- 240 a year, one at the foot of each handrail lifting column.
- It must hold the lifting screw's bearing against the foot plate, when the column is pushed down with 1,230 N and when it is pulled up with 1,100 N.
- Datum: the top of the 4 mm foot plate, on the column's axis. Millimetres.
- Bearing: 30 outside, 14 high, standing on the plate. Its inner ring is 17.7 across, and the screw above it 14.
- Round it: a tube with a 67 bore, and inside that a key strip 6 wide and 1.2 thick at +y.
- From below: three M4 x 20 gearmotor screws at (28, 0), (-28, 0) and (0, -28), which pass 9 of lug and plate.
- An M5 threaded position switch at (20, -20) looks upward.
- Moving parts come down to 20 above the plate.

Push goes from the bearing straight into the foot plate. Pull is the case that needs a part: something must reach over the bearing's outer ring and be drawn down.

A turned aluminium disc, 66.5 mm across and 18 high, does so. Its 14 mm deep bore grips the bearing, and a 4 mm roof with a 24 mm hole covers the outer ring but clears the inner one and the screw. Shearing that roof at 30 mm diameter spreads 1,100 N over 377 mm², or 3 MPa.

The three gearmotor screws thread 11 mm into the disc, so they clamp motor, plate and seat together. The two at x ±28 lie in line with the axis and take the pull, 550 N each. A tapped M5 hole holds the switch. A notch 6.6 mm wide fits over the key strip and sets the disc's angle. At 18 mm it stays 2 mm below the moving parts.

The model, in build123d:

```python
"""Bearing seat. Holds the spindle's bearing down on the shoe, so that the column takes pull as well as push."""

import math
from build123d import *

BEARING_GRIP = 0.02
REED = (5, 35)
TUBE_D, TUBE_WALL = (70, 63.5, 57), 1.5
SEAT_H, SPINDLE_BEARING = 18, (10, 30, 14, 17.7)  # double-row angular contact 3200
HOME_AT = (20, -20)
STRIP = (6, 1.2)
STRIP_Y = math.sqrt((TUBE_D[0] / 2 - TUBE_WALL) ** 2 - (STRIP[0] / 2) ** 2)
NOTCH_W, NOTCH_Y = STRIP[0] + 0.6, STRIP_Y - STRIP[1] - 0.3
GEARMOTOR_LUGS = [(28, 0), (-28, 0), (0, -28)]
CUT = Mode.SUBTRACT


def turned(*points):
    """The half section of a turned piece through points (diameter, z); a third number chamfers that corner."""
    spots, corners = [Vector(p[0] / 2, 0, p[1]) for p in points], []
    for k, (p, here) in enumerate(zip(points, spots)):
        around = (spots[k - 1], spots[(k + 1) % len(spots)])
        corners += [here + (other - here).normalized() * p[2] for other in around] if len(p) > 2 else [here]
    return Face(Wire.make_polygon(corners))


outside, seat, roof = TUBE_D[0] - 2 * TUBE_WALL - 0.5, SPINDLE_BEARING[1] - BEARING_GRIP / 2, SPINDLE_BEARING[2]
with BuildPart() as part:
    revolve(turned((seat, 0, 0.5), (outside, 0, 2), (outside, SEAT_H, 0.5), (24, SEAT_H, 0.5), (24, roof), (seat, roof)))
    with Locations(*GEARMOTOR_LUGS):
        Hole(4 / 2)
    with Locations(HOME_AT):
        Hole(REED[0] / 2)
    with Locations((0, NOTCH_Y)):
        Box(NOTCH_W, NOTCH_W, SEAT_H, align=(Align.CENTER, Align.MIN, Align.MIN), mode=CUT)

result = part.part
```
